Design the back of a blower wheel for an air shower: it carries 36 blades and takes the motor's torque, 4.1 N m at starting, from a hub. The stainless hub has a 30 mm boss to centre the part and a 60 mm flange behind it; each stainless blade, 1.2 mm thick, enters with a tab whose convex face, seen from the inlet with the shaft's axis as datum, runs from x 74.9, y -0.7 through a corner at 82, -2.5 to 87, 6, bent to 4 mm inside radius, while a 3 mm shoulder at the blade's inner end must rest on the part's face. The wheel runs at 2800 rpm, where a 12 g blade pulls outward with about 80 N, half of it here; it is fitted through a 186 mm hole, and 600 are needed a year.

Thirty-six blades have to stand at equal angles and at one height before they are fixed, and slots do that without a jig for each blade. The disc is laser-cut from 2 mm stainless 304, the same steel as the blades and hub that are welded to it.

Each slot follows the blade's tab with 0.15 mm of play all round. It starts almost 3 mm further out than the blade does, so the shoulder lands on the disc's face and sets the depth. The tabs can then be fused from the back, outside the air's path.

At 180 mm the disc keeps about 2.6 mm of rim outside the slots, and passes the 186 mm hole with 3 mm to spare all round. The 30.2 mm bore centres on the boss. Four 8 mm holes on a 46 mm circle lie over the hub's flange for plug welds; at 4.1 N m each carries 4.1 / 0.023 / 4 = 45 N. Welding pulls the wheel out of true, so it is balanced afterwards with its hub.

CAD program (CadQuery, mm):

```python
"""Wheel disc."""

from math import tan
import cadquery as cq

SHEET = 1.2
PLATE = 2
HUB_D = 30
HUB_PCD = 46
WHEEL_D = 180
BLADES = 36
BLADE_ROOT, BLADE_PATH, BLADE_R, BLADE_PLAY, BLADE_SHOULDER = 72, ((0, 0), (10, -2.5), (15, 6)), 4, 0.15, 3
PLUG_WELD_D = 8


def blade_tab(t=SHEET):
    """Section of a folded sheet: one face runs through the points, and the metal lies to their left."""
    corner, tip = (cq.Vector(*point) for point in BLADE_PATH[1:])
    start = corner.normalized() * BLADE_SHOULDER
    way_in, way_out = (corner - start).normalized(), (tip - corner).normalized()
    left_in, left_out = (cq.Vector(-way.y, way.x) * t for way in (way_in, way_out))
    reach = (BLADE_R + t) * tan(way_in.getAngle(way_out) / 2)
    into, out = corner - way_in * reach, corner + way_out * reach
    inner_start, inner_into = start + left_in, into + left_in
    inner_tip, inner_out = tip + left_out, out + left_out
    return (
        cq.Workplane("XY")
        .moveTo(start.x, start.y)
        .lineTo(into.x, into.y)
        .tangentArcPoint(out, relative=False)
        .lineTo(tip.x, tip.y)
        .lineTo(inner_tip.x, inner_tip.y)
        .lineTo(inner_out.x, inner_out.y)
        .tangentArcPoint(inner_into, relative=False)
        .lineTo(inner_start.x, inner_start.y)
        .close()
    )


def slotted_disc(bore, thickness):
    slot = blade_tab().offset2D(BLADE_PLAY, "arc").extrude(thickness).val()
    return (
        cq.Workplane("XY")
        .circle(WHEEL_D / 2)
        .circle(bore / 2)
        .extrude(thickness)
        .polarArray(BLADE_ROOT, 0, 360, BLADES)
        .eachpoint(lambda loc: slot.moved(loc), combine="cut")
    )


result = (
    slotted_disc(HUB_D + 0.2, PLATE)
    .polarArray(HUB_PCD / 2, 45, 360, 4)
    .circle(PLUG_WELD_D / 2)
    .cutThruAll()
)
```
